Two of these grip a phone by its long edges, one from each side, pulled together by springs. One design should serve both sides by being turned over. Positions are from the front face of the bar behind the phone, and from the bar's centre height.

Each rides on two 2 mm steel rods with knurled ends, 5 mm behind that face, at heights +12 and -7.5 mm. They are set 7 mm into the jaw. When shut, the jaw rests against the end of the bar. An arm passes 10.6 mm behind the face.

Phones are up to 13 mm thick with their case and must not fall out forward when the holder leans 37 degrees. Soft pads touch the phone, each with a plug for an 11 x 4.8 mm pocket; their grip should centre 6.6 mm in front of the face.

The springs pull with 6 to 23 N a jaw. 200,000 a year.

Everything this part needs, rod holes, pad pockets and hooks, can point along the rods. So it is moulded in ABS and drawn that way, with no slide.

It is 42.6 mm high and splits into two fingers, with a pad pocket in each, 17.1 mm above and below centre. Two spaced pads keep the phone from rocking. At each fingertip a nose reaches 3.4 mm inward, 13.8 mm in front of the bar, so a phone of 13 mm with its case passes behind it and cannot fall forward.

The rod holes are 1.97 mm for 2 mm rods, with a small cone at the mouth, in bosses 4.8 mm across. The jaw's back ends 8.2 mm behind the bar's face, clear of the arm.

It is about 10 mm thick at the knee, where the pull of the rods turns into grip at the pads, and thins to about 7 mm at the tips. Pockets from the inner face core out the thick places.

The part in build123d (millimetres):

```python
"""Jaw."""

import math
from functools import cache
from build123d import *

DRAFT = 1
FINE_DRAFT = 0.7  # bosses and pad pockets
WALL = 1.8
PIN_GRIP = 0.03
LEAD_IN = 0.4
FOOT_FRONT_Y = -12.7
LIP_T = 1.9
CRADLE = 13.2  # depth of the cradle in front of the bar: a phone of 13 mm with its case
BAR_HALF_T = 5
BAR_FRONT_Y = FOOT_FRONT_Y + LIP_T + CRADLE
CLAMP_Y = BAR_FRONT_Y + BAR_HALF_T  # the plane of the rods, where the bar's halves meet
ROD_D = 2
ROD_GRIP = 7
ROD_LANES = (12, -7.5)
JAW_HALF, JAW_BACK_HALF, JAW_T, JAW_BACK_Y, JAW_KNEE_Y, JAW_TIP_Y, JAW_PARTING = 21.3, 14.6, 10.2, 10.6, 3, -15, 2
NOTCH_FLOOR_Y, NOTCH_HALF, FINGER_Z, NOTCH_BEVEL, NOTCH_INNER_BEVEL = -3.2, 8.6, 13, 2, 1.3
JAW_TIP_T, JAW_BACK_T, JAW_ROUND, NOSE, NOSE_Y = 6.8, 7.8, 1, 3.4, -11.4
JAW_POCKET_DEPTH, PAD_POCKET, PAD_POCKET_DEPTH = 6.5, (11, 4.8), 5
PAD_Z = 17.1
PAD_Y = BAR_FRONT_Y - CRADLE / 2  # the pads' shallow V centres a phone of any thickness in the cradle
UP = (Align.CENTER, Align.CENTER, Align.MIN)


def tan(degrees):
    return math.tan(math.radians(degrees))


def turned(*outline):
    """A body of revolution about z, from points of radius and height."""
    with BuildPart() as body:
        with BuildSketch(Plane.XZ):
            Polygon(*outline, align=None)
        revolve(axis=Axis.Z)
    return body.part


def peg(diameter, start, end, draft=FINE_DRAFT):
    """A round boss or core pin on z that narrows from start to end."""
    return turned((0, start), (diameter / 2, start), (diameter / 2 - abs(end - start) * tan(draft), end), (0, end))


def blade(length, width, start, end, draft=FINE_DRAFT):
    """A rib or a rectangular pocket on z that narrows from start to end."""
    with BuildPart() as body:
        with BuildSketch(Plane((0, 0, start), x_dir=(1, 0, 0), z_dir=(0, 0, end - start))):
            Rectangle(length, width)
        extrude(amount=abs(end - start), taper=draft)
    return body.part


def both_ways(half):
    """An outline from its upper half."""
    return [*half, *[(y, -z) for y, z in reversed(half)]]


def notch_bevel():
    """What bevels the notch between the fingers on the jaw's outer face; it runs out toward the tips."""
    slope = (JAW_T - JAW_TIP_T) / (JAW_KNEE_Y - JAW_TIP_Y - 1)
    face = Plane((JAW_T - JAW_KNEE_Y * slope, 0, 0), x_dir=(slope, 1, 0), z_dir=(1, -slope, 0))
    with BuildPart() as bevel:
        for height, grow in ((-NOTCH_BEVEL - 0.5, -0.5), (0.5, NOTCH_BEVEL + 0.5)):
            with BuildSketch(face.offset(height)):
                Polygon(*both_ways([(NOTCH_FLOOR_Y - 0.4 + grow, NOTCH_HALF + 0.7 * grow), (JAW_TIP_Y - 3, FINGER_Z + 0.5 + 0.3 * grow)]), align=None)
        loft(ruled=True)
    return bevel.part


def inner_bevel():
    """What bevels the floor of that notch on the jaw's inner face."""
    with BuildPart() as bevel:
        for x, grow in ((NOTCH_INNER_BEVEL + 0.3, -0.3), (-0.1, NOTCH_INNER_BEVEL + 0.1)):
            with BuildSketch(Plane.YZ.offset(x)):
                Polygon(*both_ways([(NOTCH_FLOOR_Y + grow, NOTCH_HALF - 0.4 + 0.7 * grow), (NOSE_Y + 0.5, FINGER_Z - 2.2)]), align=None)
        loft(ruled=True)
    return bevel.part


@cache
def make_jaw():
    """The right jaw, x from its inner face and z from the bar's centre height; y runs to the back, and the bar's front face lies at y = 2.4. Turned over, it is the left one."""
    outline = both_ways([(JAW_BACK_Y, JAW_BACK_HALF), (JAW_KNEE_Y, JAW_HALF), (JAW_TIP_Y - 1, JAW_HALF), (JAW_TIP_Y - 1, FINGER_Z + 0.4), (NOTCH_FLOOR_Y, NOTCH_HALF)])
    beside_pad, under_pad = PAD_Y + PAD_POCKET[0] / 2 + 1.4, PAD_Z - PAD_POCKET[1] / 2 - 1.2
    pocket = both_ways([(JAW_BACK_Y - WALL, under_pad), (PAD_Y, under_pad), (PAD_Y, under_pad - 1.4), (NOTCH_FLOOR_Y + WALL + 0.4, NOTCH_HALF + 1.6)])
    with BuildPart() as jaw:
        with BuildSketch(Plane.YZ.offset(JAW_PARTING)) as side:
            Polygon(*outline, align=None)
            fillet([v for v in side.vertices() if v.X > JAW_TIP_Y], 2)
        extrude(amount=JAW_T, both=True, taper=DRAFT)
        with BuildSketch() as plan:
            Polygon((0, JAW_BACK_Y + 1), (0, NOSE_Y), (-NOSE, NOSE_Y - 0.1), (-NOSE, NOSE_Y - 1.2), (JAW_PARTING, JAW_TIP_Y), (JAW_TIP_T, JAW_TIP_Y + 0.3),
                    (JAW_T, JAW_KNEE_Y), (JAW_BACK_T, JAW_BACK_Y + 1), align=None)
            for x, radius in ((JAW_TIP_T, 1.6), (JAW_T, 12)):
                fillet([v for v in plan.vertices() if abs(v.X - x) < 0.01], radius)
        extrude(amount=JAW_HALF + 1, both=True, mode=Mode.INTERSECT)
        outer = [e for e in jaw.edges() if e.bounding_box().min.X > JAW_TIP_T - 2 and abs(e.center().Z) > JAW_BACK_HALF]
        tips = [e for e in jaw.edges() if e.bounding_box().max.Y < NOSE_Y - 1 and abs(e.center().Z) > JAW_HALF - 1 and e not in outer]
        fillet(outer + tips, JAW_ROUND)
        add(notch_bevel(), mode=Mode.SUBTRACT)
        add(inner_bevel(), mode=Mode.SUBTRACT)
        with BuildSketch(Plane.YZ):
            Polygon(*pocket, align=None)
        extrude(amount=JAW_POCKET_DEPTH, taper=DRAFT, mode=Mode.SUBTRACT)
        for up in (-1, 1):  # cores out each knee
            with BuildSketch(Plane.YZ):
                Polygon(*[(y, up * z) for y, z in ((beside_pad, under_pad + 1.4), (CLAMP_Y, under_pad + 1.4), (beside_pad, JAW_HALF - 2.2))][::up], align=None)
            extrude(amount=PAD_POCKET_DEPTH, taper=DRAFT, mode=Mode.SUBTRACT)
        with Locations(*[Plane.YZ.location * Pos(CLAMP_Y, lane) for lane in ROD_LANES]):
            add(peg(ROD_D + 2.8, JAW_POCKET_DEPTH + 1, 0))
            Cylinder((ROD_D - PIN_GRIP) / 2, ROD_GRIP, align=UP, mode=Mode.SUBTRACT)
            Cone(ROD_D / 2 + LEAD_IN, ROD_D / 2 - 0.1, LEAD_IN + 0.1, align=UP, mode=Mode.SUBTRACT)
        with Locations(*[Plane.YZ.location * Pos(PAD_Y, side * PAD_Z) for side in (-1, 1)]):
            add(blade(*PAD_POCKET, 0, PAD_POCKET_DEPTH), mode=Mode.SUBTRACT)
    return jaw.part


result = make_jaw()
```
